When the door of a steel control cabinet shuts, something must stop it flush with the front and give the lock's tongue an edge to pull against. Three such pieces sit one above the other at the lock side; the lock uses the middle one. In plan, from the cabinet's outer left front corner with x right and y back, the side wall's inner face is x = 1. The front frame's inner face is y = 1, and the frame ends at x = 22. The door's folded edge, 1 mm thick, begins at x = 23.5 and reaches back to y = 14. The lock's barrel begins at x = 36, and its tongue swings behind, with its front face at y = 24. The door is pushed shut by hand. Annual need is 180.

Everything this piece touches lies in one plane, so it is a flat profile: laser-cut from 3 mm steel, set on edge across the corner, welded to frame and wall, and coated with the cabinet.

- **Foot:** from x = 1 to 21 on the frame's inner face and along the side wall. Two welded edges at right angles make it stiff. It stays 1 mm short of the frame's edge and 2.5 mm beside the door.
- **Nose:** behind the door's edge the outline steps out to x = 28. It overlaps the folded edge fully and stays 8 mm clear of the lock's barrel.
- **Depth:** the nose runs from y = 14.5 to 23.5. That leaves 0.5 mm to the door in front and 0.5 mm to the tongue behind, so the coated door still locks without force and can't rattle far.

The model, in CadQuery:

```python
"""Door stop."""

import cadquery as cq

STEEL = 3                       # thickness of the sheet
CAB_T = 1
DOOR_D = 14
DOOR_PLAY = 0.5                 # in front of the nose to the door, and behind it to the tongue
LOCK_L = 24                     # from the door's face to the tongue
STOP_OUTLINE = [(CAB_T, CAB_T), (21, CAB_T), (21, DOOR_D + DOOR_PLAY), (28, DOOR_D + DOOR_PLAY), (28, LOCK_L - DOOR_PLAY), (CAB_T, LOCK_L - DOOR_PLAY)]

stop = cq.Workplane("XY").polyline(STOP_OUTLINE).close().extrude(STEEL)

result = stop
```
